Two flat spiral springs lie end to end in one barrel and wind a safety drive home. Their coils, 0.6 mm thick, breathe in and out as they wind, and must never catch on each other's edges. Something has to part them.

- Shaft through the middle: 16 mm, turning less than once each way.
- Barrel bore: 64 mm, fixed.
- Space between the springs' edges: 1.0 mm.
- Side load: only the coils' light rubbing, in grease.
- It must not drag on the shaft or grow by rust.
- It is dropped in between the springs at assembly. One in each drive, 20 a year.

A flat ring does it, as long as no coil can slip past its edges. It is 63.5 mm across with a 16.5 mm hole, so when centred it stands 0.25 mm off barrel and shaft. Both gaps are less than half a coil's thickness. That matters, because nothing centres it: the shaft lies level, and the loose ring sinks onto the barrel. The gaps opposite then open to 0.5 mm, still less than a coil's 0.6 mm. It may touch the shaft too, but it weighs only 0.12 N. At a friction of 0.2 and a radius of 8 mm that brakes the shaft by 0.2 N mm, against the springs' 1300 N mm.

At 0.5 mm thick it takes half of the space and leaves 0.25 mm for each spring to move. A full millimetre would leave no play and rub on both springs.

Stainless 304 shim stays flat and clean where grease wears thin. It is laser-cut and then tumbled, because a burr would scrape the springs' edges. No fixing is needed: the springs and the barrel keep it in place.

CAD program (CadQuery, mm):

```python
"""Spring divider."""

import cadquery as cq

DIVIDER = (16.5, 63.5, 0.5)


def ring(bore, d, length):
    return cq.Workplane("XY").circle(d / 2).circle(bore / 2).extrude(length)


result = ring(*DIVIDER)
```
